An endless steel band runs round two pulleys on top of a machine's beam. This part is the fixed axle of one pulley, and must also tension the band.

Heights are from the band's mid-height, z = 0.

- Two ball bearings of 25 mm bore, side by side from z = −15 to 15. Their inner rings measure 33.6 mm outside and must be clamped; the outer rings turn.
- Below them a loose ring, bore 25.2 mm, fills the space down to the beam's top at z = −20.
- The beam offers a single M10 thread under the pulley.
- The pulley's rim stands up to z = 27, and a guard's roof is at z = 50, above any screw head.
- The band pulls the pulley with up to 500 N.
- At least 6 mm of adjustment along the band, set by hand tool from above.
- 24 a year.

One thread has to hold the axle and still let it move, so the bolt hole is drilled 4 mm off centre. Turning the post about its M10 bolt shifts the pulley up to 4 mm either way. The band's pull tries to turn it back with 500 N × 4 mm = 2 N m, which the tightened bolt's friction holds easily.

The post is turned from C45. Its 25 mm journal ends at z = −19.5, half a millimetre above the beam, so the bolt's force runs through collar, inner rings and loose ring instead of bottoming. The 32 mm collar presses on the inner ring only.

An 11 mm hole at that offset leaves a 3 mm wall at the thinnest side, which limits the throw. The collar rises to z = 35, above the rim, and has a 5 mm cross hole at z = 30.5 for a hook spanner with a 4 mm pin. The hole clears the rim by 1 mm and leaves 2 mm of steel above it. A spanner 5 mm thick passes over the rim too, with 0.5 mm to spare when its pin lies at the bottom of the hole. A 6.5 mm hole at z = 29 would reach down to z = 25.75, 1.25 mm below the rim's top, and a spanner with a 6 mm pin would strike the rim.

The model, in FreeCAD:

```python
"""Pulley post. Its bolt hole lies off centre: turning the post tensions the band."""

import FreeCAD as App
import Part
from FreeCAD import Vector

PULLEY_BEARING = (25, 52, 15)
ECCENTRIC = 4
BAND_W = 30
DOWN, FAR = Vector(0, 0, -1), Vector(0, 1, 0)

r, half = PULLEY_BEARING[0] / 2 - 0.005, BAND_W / 2

tip = Part.makeCone(r - 0.5, r, 0.5, Vector(0, 0, -half - 4.5))
shaft = Part.makeCylinder(r, 2 * half + 4, Vector(0, 0, -half - 4))
head = Part.makeCylinder(16, 20, Vector(0, 0, half))
part = tip.multiFuse([shaft, head]).removeSplitter()

part = part.cut(Part.makeCylinder(11 / 2, 60, Vector(0, ECCENTRIC, half + 20), DOWN))
# for a hook spanner with a 4 mm pin, clear of the pulley's rim
part = part.cut(Part.makeCylinder(5 / 2, 16 + ECCENTRIC, Vector(0, -16, half + 15.5), FAR))

result = part
Part.show(result)
```
